The dry electrics of a pool robot need a case, sealed at 2 m depth (20 kPa). Datum: robot centre, floor level.

- It passes down a hexagonal sleeve, (±60, 60), (±60, -5), (±28.5, -55.5), R13 at z 16, opening upward by 0.6° a side. Lowest point z 16.
- Lid: seal face z 88; screws (±17, -63.5), (±45, -44), (±68, 2), (±68, 46), (±22, 68). Hanging screws (±58.5, -23.5), (±50, 68.4). Cord: 3 mm silicone.
- A filter frame at z 76.5 is to be sealed 3.1 to 4.6 mm outside the hexagon.
- Two 36 mm motors hang at (0, ±30) to z 25.
- Lithium pack 19 × 70 × 56 high, centred (-38, 19), foot z 21. A clamp holds its open side and top: foot z 30, screws (-22.3, -7), (-22.3, 47).
- Controller at z 46, screws (25.5, -38), (50, -1), (24.5, 49.5), (49, 49).
- Underside: 33 mm button at (0, 0), its board at z 26.5, screws (±15.7, ±15.7); M8 charging socket at (38, 12.5) under a rubber plug, screw (38, 26.5).

50,000 yearly.

Cells inside call for a flame-retardant grade, and the pressure for a tough one: PC-ABS V0, injection moulded in one piece so that only the top joint, the button and the socket need sealing.

The walls are 3 mm thick and follow the sleeve's 0.6° with 1.2 mm of clearance, which is also the mould's draft. Ribs stiffen the flat floor against 20 kPa.

The flange reaches 12.5 mm outside the hexagon, so all fourteen screws lie outside the seal. The groove is 4 mm wide and 2.3 deep, which squeezes the 3 mm cord by 23% and leaves it room to spread. Under the flange an apron 1.6 mm thick reaches down to z 76.5 and lands on the filter frame.

Inside, bosses carry the boards and the pack's clamp, and two tapered brackets and an end stop cradle the pack. The charging socket sits in a recess for its plug, with a collar on which the plug's screw tightens, so the rubber isn't crushed.

The part in FreeCAD (millimetres):

```python
"""Pod case."""

import math
import FreeCAD as App
import Part
from FreeCAD import Vector

PILOT, CLEAR, BOSS = 2.3, 3.3, 6.4  # for 2.9 thread-forming screws
BIG_CLEAR = 3.9
FRAME_TOP = 76.5
POD_CORNERS = ((-60, 60), (-60, -5), (-28.5, -55.5), (28.5, -55.5), (60, -5), (60, 60))  # of the opening in the tub
POD_R, POD_GAP, POD_WALL, POD_DRAFT = 13.0, 1.2, 3.0, 0.6
POD_BASE, FLANGE_Z, LID_Z = 16.0, 82.7, 88.0
POD_FLOOR = POD_BASE + POD_WALL
FLANGE, SEAL_GROOVE, SEAL_LINE, CORD = 12.5, 4.0, 0.3, 3.0
LID_SCREWS = tuple((s * x, y) for s in (-1, 1) for x, y in ((17, -63.5), (45, -44), (68, 2), (68, 46), (22, 68)))
HANGERS = tuple((s * x, y) for s in (-1, 1) for x, y in ((58.5, -23.5), (50, 68.4)))
APRON = (3.1, 4.7)  # under the flange; it lands on the filter frame all round and shuts the gap beside the pod
RIB_T, FLOOR_RIBS_X, FLOOR_RIBS_Y = 1.8, (-22.3, 24.5), (-24.0, 24.0)
BUTTON_D = 33.0
BUTTON_FLANGE_D = 37.4
BUTTON_Z = 26.5
BUTTON_PITCH = 31.4
BUTTON_KEY = (3.0, 22.0)  # width and reach of a tab on the flange, which lies between two lugs of the case
PORT_X, PORT_Y, PORT_W, SOCKET_Y, PORT_SCREW_Y = 38.0, (-16.0, 32.5), 17.0, 12.5, 26.5
PORT_BORE, PORT_PANEL, PORT_COLLAR = 11.0, (25.0, 27.5), (5.6, POD_FLOOR - 1)
PACK_X = -38.0
PACK_Y = 19.1
PACK_T = 19.0
PACK_L = 70.0
CLAMP_SCREWS, CLAMP_Z = ((-22.3, -7.0), (-22.3, 47.0)), 30.0
BOARD_Z = 46.0
BOARD_SCREWS = ((25.5, -38.0), (50.0, -1.0), (24.5, 49.5), (49.0, 49.0))


def across(points, y0, y1):
    """An (x, z) outline drawn out along y."""
    corners = [Vector(x, y0, z) for x, z in points]
    return Part.Face(Part.makePolygon(corners + corners[:1])).extrude(Vector(0, y1 - y0, 0))


def along(points, x0, x1):
    """A (y, z) outline drawn out along x."""
    corners = [Vector(x0, y, z) for y, z in points]
    return Part.Face(Part.makePolygon(corners + corners[:1])).extrude(Vector(x1 - x0, 0, 0))


def rounded(corners, radii, grow, z):
    """A counter-clockwise outline at height z, with rounded corners, then grown or shrunk."""
    arcs = []
    for i, (corner, r) in enumerate(zip(corners, radii)):
        at = Vector(*corner, z)
        back = (Vector(*corners[i - 1], z) - at).normalize()
        ahead = (Vector(*corners[(i + 1) % len(corners)], z) - at).normalize()
        inward = (back + ahead).normalize()
        centre = at + inward * (r / back.cross(inward).Length)
        normals = Vector(-back.y, back.x, 0), inward * -1, Vector(ahead.y, -ahead.x, 0)
        arcs.append([centre + n * (r + grow) for n in normals])
    edges = []
    for i, arc in enumerate(arcs):
        edges.append(Part.Arc(*arc).toShape())
        edges.append(Part.LineSegment(arc[2], arcs[(i + 1) % len(arcs)][0]).toShape())
    return Part.Wire(edges)


def block(xs, ys, z0, z1, draft):
    """A rectangular block, stood from z0 to z1; it narrows on the way by the draft."""
    outlines = []
    for z in (z0, z1):
        inset = abs(z - z0) * math.tan(math.radians(draft))
        x0, x1, y0, y1 = xs[0] + inset, xs[1] - inset, ys[0] + inset, ys[1] - inset
        outlines.append(Part.makePolygon([Vector(x, y, z) for x, y in ((x0, y0), (x1, y0), (x1, y1), (x0, y1), (x0, y0))]))
    return Part.makeLoft(outlines, True, True)


def post(at, d, z0, z1, draft=0.0):
    """A round post or hole, d across at z0; it narrows toward z1 by the draft."""
    base, up = Vector(*at, z0), Vector(0, 0, math.copysign(1, z1 - z0))
    high = abs(z1 - z0)
    if draft:
        return Part.makeCone(d / 2, d / 2 - high * math.tan(math.radians(draft)), high, base, up)
    return Part.makeCylinder(d / 2, high, base, up)


def pilot(at, z0, z1, d=PILOT):
    """A screw's pilot hole from its mouth at z0, with a lead-in."""
    return post(at, d + 0.08, z0, z1, 0.55).fuse(post(at, d + 0.8, z0, z0 + math.copysign(0.5, z1 - z0), 45))


def sides(*shapes):
    """The shapes, and their mirror images across the robot."""
    return [*shapes, *(s.mirror(Vector(0, 0, 0), Vector(1, 0, 0)) for s in shapes)]


def pod_outline(grow, z):
    """The six-sided opening in the tub, grown or shrunk."""
    return rounded(POD_CORNERS, [POD_R] * len(POD_CORNERS), grow, z)


def pod_prism(grow, z0, z1, draft=0.0):
    """The pod's outline, stood from z0 to z1; it narrows on the way by the draft."""
    outline = pod_outline(grow, z0)
    if not draft:
        return Part.Face(outline).extrude(Vector(0, 0, z1 - z0))
    inset = abs(z1 - z0) * math.tan(math.radians(draft))
    return Part.makeLoft([outline, pod_outline(grow - inset, z1)], True, True)


def pod_lean(z):
    """How far the pod's drafted wall, and the sleeve round it, have moved out at that height."""
    return (z - POD_BASE) * math.tan(math.radians(POD_DRAFT))


def pod_body(grow, z0, z1):
    return pod_prism(grow + pod_lean(z1), z1, z0, POD_DRAFT)


def port_recess(grow, z0, z1):
    """The bed of the port plug: square at the screw, round at the pull tab."""
    x0, x1 = PORT_X - PORT_W / 2, PORT_X + PORT_W / 2
    corners = ((x0, PORT_Y[0]), (x1, PORT_Y[0]), (x1, PORT_Y[1]), (x0, PORT_Y[1]))
    return Part.Face(rounded(corners, (7, 7, 1.5, 1.5), grow, z0)).extrude(Vector(0, 0, z1 - z0))


def button_screws():
    return [(x * BUTTON_PITCH / 2, y * BUTTON_PITCH / 2) for x in (-1, 1) for y in (-1, 1)]


socket, port_screw = (PORT_X, SOCKET_Y), (PORT_X, PORT_SCREW_Y)
groove_floor = LID_Z - 0.77 * CORD

case = pod_body(-POD_GAP, POD_BASE, FLANGE_Z + 1)
case = case.makeFillet(1, [e for e in case.Edges if e.CenterOfMass.z < POD_BASE + 0.01])
case = case.fuse([
    pod_prism(FLANGE, FLANGE_Z, groove_floor),
    pod_prism(SEAL_LINE + SEAL_GROOVE / 2 + 1.6, groove_floor, LID_Z),
    *(post(at, BOSS + 0.6, groove_floor, LID_Z) for at in (*LID_SCREWS, *HANGERS)),
]).removeSplitter()
case = case.cut(pod_prism(SEAL_LINE + SEAL_GROOVE / 2, groove_floor, LID_Z + 1).cut(pod_prism(SEAL_LINE - SEAL_GROOVE / 2, FLANGE_Z, LID_Z + 2)))
case = case.cut(pod_body(-POD_GAP - POD_WALL, POD_FLOOR, LID_Z + 1))
case = case.fuse(pod_prism(APRON[1], FLANGE_Z, FRAME_TOP, 0.8).cut(pod_prism(APRON[0], FRAME_TOP, FLANGE_Z, 0.8))).removeSplitter()

# Floor: ribs, port, bosses and the pack's cradle
half, in_walls = RIB_T / 2, pod_body(-POD_GAP - POD_WALL / 2, POD_BASE, LID_Z)
floor = [block((x - half, x + half), (-70, 70), POD_FLOOR - 0.5, 27, 0.6).common(in_walls) for x in FLOOR_RIBS_X]
floor += [block(FLOOR_RIBS_X, (y - half, y + half), POD_FLOOR - 0.5, 24, 0.6) for y in FLOOR_RIBS_Y]
floor += sides(block((BUTTON_KEY[0] / 2, BUTTON_KEY[0] / 2 + RIB_T), (BUTTON_FLANGE_D / 2 + 0.8, FLOOR_RIBS_Y[1]), POD_FLOOR, POD_FLOOR + 2.5, 0.6))
floor += [port_recess(2.4, POD_FLOOR - 1, POD_FLOOR + 2.6), post(socket, PORT_BORE + 5.2, POD_FLOOR, PORT_PANEL[1], 1), post(port_screw, BOSS, POD_FLOOR, 30, 1)]
bosses = [*((at, BUTTON_Z) for at in button_screws()), *((at, CLAMP_Z) for at in CLAMP_SCREWS), *((at, BOARD_Z) for at in BOARD_SCREWS)]
floor += [post(at, BOSS, POD_FLOOR - 0.5, top, 0.6) for at, top in bosses]
side, end = PACK_X - PACK_T / 2 - 0.4, PACK_Y - PACK_L / 2 - 0.1
for y in (PACK_Y - 20, PACK_Y + 20):
    rib = across([(-58, POD_FLOOR - 0.5), (side, POD_FLOOR - 0.5), (side - 0.3, 46), (side - 2.5, 50), (-58, 50)], y - 2, y + 2)
    floor.append(rib.common(block((-60, 0), (y - 1, y + 1), POD_FLOOR - 0.5, 51, 0.5)))
stop = along([(end, POD_FLOOR - 0.5), (end - 0.15, 32), (end - 1.2, 35), (end - 2.1, 35), (end - 2.3, POD_FLOOR - 0.5)], PACK_X - 7, PACK_X + 7)
floor.append(stop.common(block((PACK_X - 6, PACK_X + 6), (end - 5, end + 5), POD_FLOOR - 0.5, 36, 0.6)))
for shape in floor:
    case = case.fuse(shape)
case = case.removeSplitter()

case = case.cut([pilot(at, top, max(POD_FLOOR - 1.2, top - 22)) for at, top in bosses])
for hole in (port_recess(0, POD_BASE - 1, POD_FLOOR), post(socket, PORT_BORE + 0.1, POD_FLOOR, PORT_PANEL[0], 0.6), post(socket, 8.2, POD_FLOOR, 30)):
    case = case.cut(hole)
case = case.fuse(post(port_screw, PORT_COLLAR[0], POD_FLOOR + 0.5, PORT_COLLAR[1])).removeSplitter()  # the screw is tight on this collar, not on the rubber
case = case.cut(pilot(port_screw, PORT_COLLAR[1], 28))
case = case.cut(post((0, 0), BUTTON_D, POD_BASE - 1, POD_FLOOR + 0.5))
case = case.cut([*(post(at, CLEAR, FLANGE_Z - 1, LID_Z + 1) for at in LID_SCREWS), *(post(at, BIG_CLEAR, FLANGE_Z - 1, LID_Z + 1) for at in HANGERS)])

result = case.removeSplitter()
Part.show(result)
```
